Circuit boards that already carry parts on their underside have to be held up from below while solder paste is pressed onto them, at spots the operator picks between those parts. The support is dropped by hand into any of the plain 4 mm holes of an aluminium table, spaced 9 x 10 mm and in places only 5.5 mm deep, and must hold the board 17.4 mm above the table top, level with other fixed rests. One of them may briefly carry the squeegee's whole 100 N; twenty go with each machine, 12,000 a year, and they are wiped with alcohol.

At 12,000 a year, a small round piece that comes complete off a bar lathe is the obvious form. Free-cutting brass turns quickly and does not rust when wiped, so it needs no plating that would alter the height.

The stem is 3 mm across, to fit between parts under the board. Its end is chamfered by 0.5 mm, leaving a 2 mm flat, the most heavily loaded section: 100 / 3.14 = 32 MPa, which brass carries easily.

A collar 5 mm across and 1.5 mm thick sets the height from the table's face and not from the bottom of a hole. It bears on the rim of the 4 mm hole with 100 / 7.1 = 14 MPa. The spigot below is 3.92 mm across, loose enough to drop in and lift out by hand. At 5 mm long it stays 0.5 mm off the floor of the shallow holes, so the collar always seats.

The model, in OpenSCAD:

```openscad
// Support pin.

$fn = 96;

EDGE = 0.5;  // usual chamfer
PLAY = 0.04;  // slip fit, off the spigot's radius
HOLE_D = 4;
REST_H = 17.4;
PIN_D = 3;
PIN_COLLAR_D = 5;
PIN_COLLAR_H = 1.5;
PIN_SPIGOT_L = 5;

module pin() {
    spigot_r = HOLE_D / 2 - PLAY;

    rotate_extrude()
        polygon([
            [0, -PIN_SPIGOT_L],
            [spigot_r - EDGE, -PIN_SPIGOT_L],
            [spigot_r, -PIN_SPIGOT_L + EDGE],
            [spigot_r, 0],
            [PIN_COLLAR_D / 2, 0],
            [PIN_COLLAR_D / 2, PIN_COLLAR_H],
            [PIN_D / 2, PIN_COLLAR_H],
            [PIN_D / 2, REST_H - EDGE],
            [PIN_D / 2 - EDGE, REST_H],
            [0, REST_H]
        ]);
}

pin();
```
